- A dark band that finishes the lower front edge of a robot's torso and holds a small camera looking straight down at the floor.
- Datum: middle of the torso at shoulder height; x across, front is -y, z up.
- Torso shell: 2.5 mm thick. Its lower edge is a smooth arch through (x, z) = (±109, -320), (±103, -301), (±89, -273), (±59, -260), (0, -256) mm.
- The shell's outer surface is 237 mm wide and 100 mm to the front at z = -294, and 252 mm wide and 99 mm to the front at z = -243, with well-rounded corners. The band should follow it.
- Camera: barrel of 12 mm diameter and 18 mm length, 6 g, centred at x = 0, y = -92, its front near z = -294.
- Hip drum, behind and below the camera: 120 mm in diameter and 110 mm long, its axis along x at y = 0, z = -360. The torso leans forward over it by up to 30°, about an axis along x at y = 0, z = -247. Band and camera must clear it.
- Carries only itself and the camera. Wiped with a damp cloth.
- 50 a year.

This is a curved, visible strip with a camera seat, wanted 50 times a year, so it is sintered PA12, painted.

The upper edge copies the shell's arch with a gap of 0.1 mm for glue. The band lies 1 mm behind the torso's surface and is 3.5 mm thick. It therefore meets the shell's edge over only 1.5 mm. Along some 280 mm of arch that is about 420 mm² of glue, plenty for a part of a few dozen grams, but it wouldn't survive being used as a handle.

The lower edge is a flatter arch, so the band is 34 mm high in the middle and runs out to almost nothing at the ends. The middle is where the camera needs the material. A boss of 30 × 15.5 mm stands there, tapering toward the bottom, with an upright 12.1 mm bore into which the barrel is glued.

The hip drum sets the camera's height. With the camera's front at z = -294, the boss's lower rear edge would come to 59.4 mm from the drum's axis at the full lean of 30°, so it would run 0.6 mm into the drum, and the camera would clear it by only 0.3 mm. Camera and boss therefore sit 3 mm higher, with `HEM_CAMERA` at z = -286 and the camera's front at z = -291, which leaves 2 mm.

The band alone would leave only 0.6 to 0.9 mm of its visible front before the bore, too thin for sintered PA12. The boss therefore reaches up to z = -270, where the bore ends. That makes the wall 1.7 mm, narrowing to 1.45 mm at the boss's lower edge. In front the boss shows as a pad about 1 mm proud of the band, roughly level with the torso's surface.

CAD program (FreeCAD, mm):

```python
"""Hem trim."""

import math
import FreeCAD as App
import Part
from FreeCAD import Vector

TORSO_ROWS = [(-319, -115, 115, -100, 86, 5.6, 0), (-294, -118.5, 118.5, -100, 88, 5, 0), (-243, -126, 126, -99, 92, 4.1, 0), (-193, -131, 131, -98, 97, 3.6, 0), (-143, -134, 134, -96.5, 101, 3.5, 0),
              (-93, -138, 138, -96, 104, 3.6, 0), (-30, -139.5, 139.5, -88, 105, 3.5, 0), (8, -142, 142, -78, 102, 3.3, 0), (30, -144, 144, -67, 86, 3, 0), (41, -143, 143, -60, 73, 2.8, 0),
              (46, -132, 132, -57, 67, 2.6, 0), (51, -114, 114, -54, 62, 2.3, 0), (60, -93, 93, -51, 57, 2.1, 0), (78, -71, 71, -43.5, 50, 2, 0), (92, -58, 58, -42, 47, 2, 0),
              (106, -49, 49, -41, 45, 2, 0), (128, -44, 44, -41, 43, 2, 0)]
HEM_ARCH = [(109, -320), (103, -301), (89, -273), (59, -260), (0, -256)]
HEM_EDGE = [(107, -320), (93, -302), (66, -292), (0, -290)]
SIDE_ARCH = [(62, -320), (54, -302), (36, -281), (0, -270)]  # seen from the side; it passes over the thigh as the waist rolls


def point(axis, uv, w):
    return Vector(w, *uv) if axis == "x" else Vector(uv[0], w, uv[1])


def stadium(width, height, v, z):
    """A wire of two half circles and their tangents, at height z."""
    u, r = (width - height) / 2, height / 2
    a, b, c, d = Vector(-u, v + r, z), Vector(-u, v - r, z), Vector(u, v - r, z), Vector(u, v + r, z)
    return Part.Wire([
        Part.Arc(a, Vector(-u - r, v, z), b).toShape(),
        Part.makeLine(b, c),
        Part.Arc(c, Vector(u + r, v, z), d).toShape(),
        Part.makeLine(d, a),
    ])


def arch(half, axis, w, grow=0):
    """A face inside a smooth curve that is given by its right half, from the end to the middle."""
    right = [(u + grow * bool(u), v + grow * (k > 1)) for k, (u, v) in enumerate(half)]
    points = [point(axis, uv, w) for uv in right + [(-u, v) for u, v in right[-2::-1]]]
    curve = Part.BSplineCurve()
    curve.interpolate(points)
    return Part.Face(Part.Wire([curve.toShape(), Part.makeLine(points[-1], points[0])]))


def plate(half, axis, a, b, grow=0):
    """Extrudes an arch from a to b along an axis."""
    return arch(half, axis, a, grow).extrude(point(axis, (0, 0), b - a))


def spline(points, lead):
    """A cubic curve through points at even parameters; lead is a third of the tangent at the start, and the end runs the other way."""
    last = len(points) - 1
    poles = [points[0], points[0] + lead, *points[1:-1], points[-1] + lead, points[-1]]
    weights = [(3, 7, 2)] + [(2, 8, 2)] * (last - 3) + [(2, 7, 3)]
    for _ in range(40):
        for k, (a, b, c) in enumerate(weights, 1):
            poles[k + 1] = (points[k] * 12.0 - poles[k] * float(a) - poles[k + 2] * float(c)) * (1.0 / b)
    curve = Part.BSplineCurve()
    curve.buildFromPolesMultsKnots(poles, [4] + [1] * (last - 1) + [4], [float(k) for k in range(last + 1)], False, 3)
    return curve.toShape()


def section(x, y0, y1, z0, n, mid):
    """The front outline at height x: y0 to y1 wide at mid, and out to z0. n: 2 an ellipse, 6 nearly square."""
    y, half, high = (y0 + y1) / 2, (y1 - y0) / 2, z0 - mid
    turns = [k * math.pi / 400 for k in range(401)]
    rise = [abs(math.sin(t)) ** (2 / n) if 0 < k < 400 else 0 for k, t in enumerate(turns)]
    fine = [(y + half * math.copysign(abs(math.cos(t)) ** (2 / n), math.cos(t)), mid + high * r) for t, r in zip(turns, rise)]
    run = [0]
    for a, b in zip(fine, fine[1:]):
        run.append(run[-1] + math.dist(a, b))
    points = [Vector(*fine[0], x)]
    for k in range(1, 12):
        s = run[-1] * k / 12
        i = max(j for j, r in enumerate(run) if r <= s)
        f = (s - run[i]) / (run[i + 1] - run[i])
        points.append(Vector(*(a + (b - a) * f for a, b in zip(fine[i], fine[i + 1])), x))
    points.append(Vector(*fine[-1], x))
    lead = Vector(0, math.copysign(run[-1] / 36, high), 0)
    return Part.Wire([spline(points, lead), Part.makeLine(points[-1], points[0])])


def even(rows):
    """Rows at even steps, on curves that pass through the given ones and never overshoot them."""
    steps = [math.hypot(b[0] - a[0], max(abs(v - u) for u, v in zip(a[1:5], b[1:5]))) for a, b in zip(rows, rows[1:])]
    rates = [[(v - u) / h for u, v in zip(a, b)] for a, b, h in zip(rows, rows[1:], steps)]
    slopes = [rates[0], *([2 * p * q / (p + q) if p * q > 0 else 0 for p, q in zip(a, b)] for a, b in zip(rates, rates[1:])), rates[-1]]
    out, count = [], min(max(round(sum(steps) / 12), 20), 48)
    for i in range(count):
        s, k = i * sum(steps) / (count - 1), 0
        while k < len(steps) - 1 and s > steps[k]:
            s, k = s - steps[k], k + 1
        t, h = s / steps[k], steps[k]
        out.append([(1 + 2 * t) * (1 - t) ** 2 * a + t * (1 - t) ** 2 * h * p + t * t * (3 - 2 * t) * b + t * t * (t - 1) * h * q
                    for a, b, p, q in zip(rows[k], rows[k + 1], slopes[k], slopes[k + 1])])
    return out


def inset(rows, wall):
    """The rows of the surface that lies a wall further in."""
    out = []
    for k, r in enumerate(rows):
        a, b = rows[max(k - 1, 0)], rows[min(k + 1, len(rows) - 1)]
        leans = [math.atan((b[i] - a[i]) / (b[0] - a[0]) * (-1 if i % 2 else 1)) for i in range(1, 5)]
        steepest = max(leans, key=abs)
        shift = wall * math.sin(steepest)
        across = [(wall - shift * math.sin(lean)) / math.cos(lean) for lean in leans]
        out.append((r[0] + shift, *(r[i + 1] + across[i] * (-1 if i % 2 else 1) for i in range(4)), *r[5:]))
    return out


def torso_body(wall):
    """The room inside the front half of the torso, a wall further in, with open ends."""
    rows = inset(TORSO_ROWS, wall)
    first, last = rows[0], rows[-1]
    rows[0] = (first[0] - 1.5 * wall, *first[1:])
    rows[-1] = (last[0] + 1.5 * wall, *last[1:])
    wires = [section(x, y0, y1, z0, n, mid + 1) for x, y0, y1, z0, z1, n, mid in even(rows)]
    return Part.makeLoft(wires, True, False, False, 8)


HEM_CAMERA = (0, -92, -286)  # its boss clears the hip drum by 2 mm at full lean


def make_hem_trim():
    part = torso_body(1).common(plate(HEM_ARCH, "y", -120, 10, -0.1))
    part = part.cut(torso_body(4.5))
    part = part.cut(plate(HEM_EDGE, "y", -120, 10))
    part = part.cut(plate(SIDE_ARCH, "x", -160, 160))
    boss = Part.makeLoft([stadium(w, h, HEM_CAMERA[1], HEM_CAMERA[2] + z) for w, h, z in ((30, 15.5, 16), (30, 15.5, 0), (18, 15, -3.5))], True, True)  # as high as the bore
    part = part.fuse(boss).removeSplitter()
    part = part.cut(Part.makeCylinder(12.1 / 2, 25, Vector(HEM_CAMERA[0], HEM_CAMERA[1], -295)))
    return part.removeSplitter()


result = make_hem_trim()
Part.show(result)
```
